In each pole of a three-pole 690 V circuit breaker, two arcing fingers touch first and part last. This part is the fixed contact that they part from. Heights are from the centre of the silver main pad below it.

- It sits on the flat front of a copper terminal, which ends 21 mm up.
- The silver pad is 3 mm thick and ends 7.5 mm up.
- A steel arc runner, also 3 mm thick, surrounds the place. Its opening is 20 mm wide and ends 20.5 mm up.
- The fingers slide up from the silver pad, and the arc must run on to the runner, so all three faces lie flush.
- The two fingers cover 17 mm of width and leave the pad about 13 mm up.
- The breaker interrupts up to 50 kA. The arc starts here each time.
- The joint to the terminal must pass current and heat over its whole area.
- 12,000 a year.

The arc starts on this face at every opening, so the pad has to resist burning and still conduct. Tungsten-copper does both: the tungsten skeleton stands the heat, and the copper in its pores carries the current. It is pressed from powder, sintered and infiltrated, which suits a plain block at 12,000 a year.

The block is 19 x 11 x 3 mm. The width covers the fingers' 17 mm with 1 mm to spare on each side, and leaves 0.5 mm to the runner. The height runs from 9 to 20 mm, so there is a gap of 1.5 mm over the silver pad and 0.5 mm under the runner's edge. The fingers part at about 13 mm, well inside it.

At 3 mm thick it lies flush with both neighbours, and neither finger nor arc meets a step. The flat back is silver brazed to the terminal over its full area.

The part in CadQuery (millimetres):

```python
"""Arcing pad, where it stands in the breaker: z is up, and the silver pad's centre is at z = 239. The contact face is at y = 247, the brazed back at y = 250."""

import cadquery as cq

PAD_FACE = 247
ARC_Z = 253.5
ARC_PAD = (19, 11)

result = (
    cq.Workplane("XZ", origin=(0, PAD_FACE, ARC_Z))
    .rect(*ARC_PAD)
    .extrude(-3)
)
```
